A servo reads its angle from a potentiometer under the output gear. This small part joins the two, and any play in it becomes an error in the angle. z is up from the mouth of the gear's socket.
- Socket in the gear: hexagon, 4.6 mm across flats, 1.9 mm deep. The coupling is pressed in from below and must stop at a definite depth.
- Below the mouth: a space 8 mm across and 1.1 mm high, with a ball bearing under it.
- Potentiometer shaft: 3 mm, with two flats 2.4 mm apart, from z = -1.1 to its tip at 1.6. It enters from below, unseen, as the gear is set down. At mid travel its flats lie parallel to two sides of the socket, and to the line from the shaft's axis to the gear's stop pin.
- Load: only the potentiometer's own friction.
- 100,000 a year.

Play has to vanish at both fits, so both are made slightly too tight in a material that gives. Acetal does that and is slippery enough to assemble. Neither fit does without a tight moulding tolerance.

Outside, the hexagon is 4.64 mm across flats, 0.04 mm over the socket. It has no ribs, and that 0.04 mm must cover the scatter of both parts: hexagon and socket are each to be held to ±0.02 mm across flats, or the coupling can sit loose. Its corners are cleared and its leading end is tapered. It is 1.5 mm long and stops on a collar of 6.6 × 0.8 mm, which fits the space above the bearing. The hexagon also goes in 60° out either way, and the angle is then read 60° wrong. So the press tool must hold the gear by its stop pin, and the coupling on a 3 mm pin with two flats. These are 2.2 mm apart, so that the tool does not crush the ribs in the bore.

Inside, the bore is 0.1 mm wider than the shaft, and only four small ribs touch the flats. They stand 2.34 mm apart, so each shaft crushes them by 0.06 mm in all and finds its own fit. That 0.06 mm must again cover the scatter of both parts: the gap between the ribs and the shaft's flats are each to be held to ±0.03 mm, or the shaft can sit loose. A funnel 0.8 mm deep, opening to 3.8 mm, catches the shaft when nobody can see it.

CAD program (CadQuery, mm):

```python
"""Potentiometer coupling. A tight hexagon outside and crush ribs inside leave no play between the gear and the potentiometer's flats.

Here z = 0 is the underside of the collar, 0.8 mm below the mouth of the gear's socket.
"""

import math

import cadquery as cq

KEY_AF = 4.6
KEY_L, KEY_PRESS, KEY_LEAD, COLLAR_D, COLLAR_T = 1.5, 0.04, 0.3, 6.6, 0.8  # the coupling stops on its collar
KEY_PLAY, CRUSH, CRUSH_R, FUNNEL = 0.1, 0.06, 0.3, 0.8  # its bore stands clear, and its ribs are this much too tight
POT_SHAFT_D = 3
POT_FLATS = 2.4

height, flat_r, corner_r = COLLAR_T + KEY_L, (KEY_AF + KEY_PRESS) / 2, KEY_AF / 2 + KEY_LEAD

# corners cleared, and a lead-in at the end that goes in first
envelope = (
    cq.Workplane("XZ")
    .polyline([(0, 0), (corner_r, 0), (corner_r, height - 2 * KEY_LEAD), (flat_r - KEY_LEAD / 2, height), (0, height)])
    .close()
    .revolve(360, (0, 0, 0), (0, 1, 0))
)
collar = cq.Workplane("XY").circle(COLLAR_D / 2).extrude(COLLAR_T)
coupling = (
    cq.Workplane("XY")
    .polygon(6, 2 * flat_r / math.cos(math.pi / 6))
    .extrude(height)
    .intersect(envelope)
    .union(collar)
)

ribs = (
    cq.Workplane("XY")
    .rarray(1.2, POT_FLATS - CRUSH + 2 * CRUSH_R, 2, 2)
    .circle(CRUSH_R)
    .extrude(height)
)
bore = (
    cq.Workplane("XY")
    .circle((POT_SHAFT_D + KEY_PLAY) / 2)
    .extrude(height)
    .intersect(cq.Workplane("XY").rect(KEY_AF, POT_FLATS + KEY_PLAY).extrude(height))
    .cut(ribs)
)

# a funnel leads the shaft in between the ribs
funnel = cq.Solid.makeCone(POT_FLATS / 2 - KEY_PLAY + FUNNEL, POT_FLATS / 2 - KEY_PLAY, FUNNEL)

result = coupling.cut(bore).cut(funnel)
```
